Design the hollow shaft that links motor, reducer and brake in a robot's shoulder joint. It turns at up to 2700 rpm with up to 21.5 N m. Lengths count from the reducer's mounting face toward the rear.

- Reducer: a 44 mm pilot bore, 4 mm deep, and four M5 threads on an 86 mm circle.
- Magnet ring: bore 72, outside 85.8, from 16 to 74 mm.
- Rear bearing: 50 × 65 × 7, its front face at 80 mm.
- Brake clutch: two plates with a 45.2 mm bore and flats 43.2 apart, a ratchet between them, and a disc spring. The pack starts at 94 mm, is 7.2 mm thick under load, and presses with 1110 N. It slips at 14.7 N m.
- An encoder hub, bore 45, stops on the shaft's end at 108 mm.
- A fixed 36 mm tube passes through the middle.
- 1000 a year.

Everything here is round and concentric, so the shaft is turned from C45 steel, with the bearing seat ground. A grinding wheel can't reach into a sharp corner at 80 mm, where the bearing stops, and the fillet it leaves could hold the bearing off its shoulder. So the seat has a relief groove there, 2 mm wide and 0.2 mm deep, turned before grinding. The bearing still sits on 5 of its 7 mm. The bore is 38 mm, which leaves 1 mm all round the fixed tube.

The diameters step down toward the rear, so that magnet ring, bearing and clutch all slide on from that end. A 98 mm flange, 5 mm thick, takes the four screws, and a 3.5 mm pilot centres it in the reducer. The magnet ring is bonded on a seat 0.06 mm under its bore, against a collar. The four screws are tightened first, since the ring then covers half of each head.

The bearing seat ends at 94 mm in a shoulder that the first clutch plate rests on. Behind it the shaft is 45 mm with two flats 43 apart, which key the plates. A circlip in a 42.5 mm groove holds the spring. The ring of metal left there is 284 mm², so 1110 N gives only 4 MPa. The clutch's torque doesn't pass the groove, since the plates sit ahead of it.

The part in build123d (millimetres):

```python
"""Shoulder rotor shaft. The reducer's mounting face, from which the brief counts, lies at z = -22.5; the rear is toward +z."""

from types import SimpleNamespace as Sizes
from build123d import *

CLEAR = {3: 3.4, 4: 4.5, 5: 5.5, 6: 6.6, 8: 9, 10: 11, 12: 13.5}
GEAR_PLAY = 0.025  # off the turned pilots that centre rotor shaft and output flange in the reducer: H7/h6
BEARING_PRESS = 0.02  # on the diameter of a ground seat
RELIEF = Sizes(wide=2, deep=0.2)  # groove where a ground seat meets its shoulder, for the wheel to run out
BOND = 0.06  # glue line, on the diameter
LEAD_IN = 0.5
SHOULDER_SEAM = Sizes(name="Shoulder", rim=194, ring=3, band=22, band_thick=2.5, spigot=174, depth=25, bore=138, screw=8, screw_length=16, screws=12, sunk=0.5, dowel=(6, 14), dowel_r=78)
TURNING_SEAL = Sizes(section=3.5, wide=3.5, step=0.5, lip=0.2, gap=0.3)  # a lip seal on a step in the housing's mouth; it runs on the hard-anodised output flange
LARGE = Sizes(name="Large", tube=36, tube_bore=32, tube_bearing=(35, 44, 5), shaft_bore=38, bearing=(50, 65, 7), clutch=45, flats=43, groove=(42.5, 1.85), circlip=1.75, washer=60, spring_high=1.7,
              ratchet=(68, 76), teeth=4, pin_r=41, encoder=62, post_r=44, plate=(66, 102), board=112, board_flat=47, amps=85, plug_amps=90,
              power_plug=(14, 20, 10), control_plug=(12, 9, 7), motor_plug=(13, 32, 10), tube_plug_r=23, tube_plug_angle=82, branch_plug_x=41,
              leads=Sizes(d=4.6, hole=5.5, pitch=8, r=45, shift=-4.5, board_r=52.5), transistors=Sizes(y=-28.75, rows=7.5, pitch=11), heat_bridge=(30, 15),
              lanes={"plus": (2, -8.5), "minus": (2, -1), "control": (3, 6), "fieldbus": (-2, 9), "camera": (-7, -5)})
CASING_WALL = 10  # the motor casing's rear wall; the heights below count from its outer face
CLUTCH_Z = 4
FRICTION_PLATE = 1.5
RATCHET_THICK = 2.5
CLUTCH_SPRING_Z = CLUTCH_Z + 2 * FRICTION_PLATE + RATCHET_THICK
LOW_POST, HIGH_POST = 10, 20  # M3 standoffs under the brake plate and under the board
BRAKE_PLATE_THICK = 3
BOARD_Z = LOW_POST + BRAKE_PLATE_THICK + HIGH_POST
MOTOR_HUB = Sizes(low=13.3, screw_z=15.8, shaft_end=18, ring_z=20.5, top=23.8, play=0.03, press=0.03)


def joint_size(**sizes):
    """One size of joint, with the places along its axis: z = 0 where the branch leaves toward +x, the output at -z, the cap at +z."""
    j = Sizes(**sizes)
    j.mouth = -j.face + j.seam.ring + j.seam.band
    j.output = -j.face + j.seam.depth + j.web
    j.casing = j.output + j.gear.length
    j.seat = j.casing + j.casing_flange
    j.overhang = (j.motor.length - j.motor.stack) / 2
    j.stack = j.casing + 2 * j.hub.screw + 1 + j.overhang
    j.bearing = j.stack + j.motor.stack + j.overhang + 1.5
    j.rear = j.bearing + CASING_WALL
    j.tube_z = -j.face + j.seam.depth + 2
    j.tube_length = j.rear + BOARD_Z + 1 - j.tube_z
    j.seal_seat = j.gear.d + 2 * TURNING_SEAL.step
    j.track = j.seal_seat - 2 * TURNING_SEAL.section
    j.circlip = CLUTCH_SPRING_Z + j.kit.spring_high  # from the casing's rear face
    return j


SHOULDER = joint_size(
    name="Shoulder", seam=SHOULDER_SEAM, branch_seam=SHOULDER_SEAM, kit=LARGE, face=140, branch=127, branch_root=190, blend=18,
    barrel=[(103.5, -10), (102, 80)], top=155, top_d=191, top_tilt=0, top_round=8, ledge=1.4, split=100, slant=16, wall=7, cap_wall=4,
    cap_screw=5, cap_screw_length=16, cap_screws=6, cap_r=91, notch=25, web=13, ring_bore=145, ring_thick=18, casing_d=125, casing_flange=8, casing_dowel=(4, 14), casing_dowel_r=82, cable_x=72, cable_z=34,
    gear=Sizes(name="Shoulder", size=50, ratio=160, rated=1096, peak=1534, momentary=3185, tilt=1800, grams=9000, d=184, length=80, recess=14, race=52, cup=63, rollers=6, teeth=127, pcd=164, screw=8, screw_length=90, screws=12, first=15,
               output_d=146, output_pcd=112, output_screw=10, output_length=25, output_screws=12, dowel=8),
    motor=Sizes(d=115, stack=54, length=67, gap_d=87, bore=72, rim=2.8, slots=24, torque=9.1, peak=21.5, rpm=2700, amps=60, grams=(1530, 300, 740)),
    hub=Sizes(d=98, pcd=86, screw=5, screw_length=12))
UP = (Align.CENTER, Align.CENTER, Align.MIN)
DOWN = (Align.CENTER, Align.CENTER, Align.MAX)


def polar(r, angle, z=0):
    return Rot(0, 0, angle) * Pos(r, 0, z)


def circle_of(pcd, count, z=0, first=0):
    return [polar(pcd / 2, first + k * 360 / count, z) for k in range(count)]


def chamfered(corners):
    """The points of an outline whose corners are (r, z) or (r, z, chamfer)."""
    points = []
    for k, corner in enumerate(corners):
        here = Vector(*corner[:2])
        if len(corner) == 2:
            points.append(here)
        else:
            points += [here + (Vector(*corners[n % len(corners)][:2]) - here).normalized() * corner[2] for n in (k - 1, k + 1)]
    return points


def half_section(*corners):
    with BuildSketch(Plane.XZ) as sketch:
        Polygon(*chamfered(corners), align=None)
    return sketch.sketch


def holes(places, d, depth, tap=0, ream=False, sink=0, blind=False):
    """Equal holes that run down from their places. tap: the thread's pitch; sink: the countersink's diameter."""
    return Sizes(places=list(places), d=d, depth=depth, tap=tap, ream=ream, sink=sink, blind=blind)


def drill(*groups):
    """Cuts holes into the part that is being built. A blind thread is drilled three pitches deeper."""
    for h in groups:
        with Locations(*h.places):
            with Locations((0, 0, h.d / 2)):
                Cylinder(h.d / 2, h.depth + h.d / 2, align=DOWN, mode=Mode.SUBTRACT)
            if h.blind and h.tap:
                Cylinder((h.d - h.tap) / 2, h.depth + 3 * h.tap, align=DOWN, mode=Mode.SUBTRACT)
            if h.sink:
                with Locations((0, 0, 0.1)):
                    Cone(h.d / 2, h.sink / 2 + 0.1, (h.sink - h.d) / 2 + 0.1, align=DOWN, mode=Mode.SUBTRACT)


def hub_screws(j, z):
    return circle_of(j.hub.pcd, 4, z)


def rotor_shaft_holes(j):
    return [holes(hub_screws(j, j.casing - 0.5 + j.hub.screw), CLEAR[j.hub.screw], j.hub.screw)]


def circlip_groove_z(j):
    """The clutch spring presses the circlip against the groove's far flank."""
    return j.rear + j.circlip + j.kit.circlip - j.kit.groove[1]


j = SHOULDER

kit, m = j.kit, j.motor
front, bore, pilot = j.casing - 0.5, kit.shaft_bore / 2, kit.shaft_bore / 2 + 3 - GEAR_PLAY / 2
flange, magnets, seat, race, clutch = front + j.hub.screw, j.stack - 2, (m.bore - BOND) / 2, (kit.bearing[0] + BEARING_PRESS) / 2, (kit.clutch - MOTOR_HUB.play) / 2
collar, groove, end = m.bore / 2 + 1.3, circlip_groove_z(j), j.rear + MOTOR_HUB.shaft_end
with BuildPart() as shaft:
    revolve(half_section((bore, front - 3.5, 0.3), (pilot, front - 3.5, LEAD_IN), (pilot, front), (j.hub.d / 2, front, 0.3), (j.hub.d / 2, flange, 0.3), (collar, flange), (collar, magnets),
                         (seat, magnets), (seat, magnets + m.stack + 4, LEAD_IN), (race + 2, magnets + m.stack + 4), (race + 2, j.bearing), (race - RELIEF.deep, j.bearing),
                         (race - RELIEF.deep, j.bearing + RELIEF.wide), (race, j.bearing + RELIEF.wide),
                         (race, j.rear + CLUTCH_Z, 0.3), (clutch, j.rear + CLUTCH_Z), (clutch, groove), (kit.groove[0] / 2, groove), (kit.groove[0] / 2, groove + kit.groove[1]),
                         (clutch, groove + kit.groove[1]), (clutch, end, 0.3), (bore, end, 0.3)), Axis.Z)
    with Locations(*[(0, side * (kit.flats / 2 + 2), j.rear + CLUTCH_Z) for side in (-1, 1)]):
        Box(kit.clutch, 4, end, align=UP, mode=Mode.SUBTRACT)  # flats for the friction plates and the encoder hub's set screw
    drill(*rotor_shaft_holes(j))

result = shaft.part
```
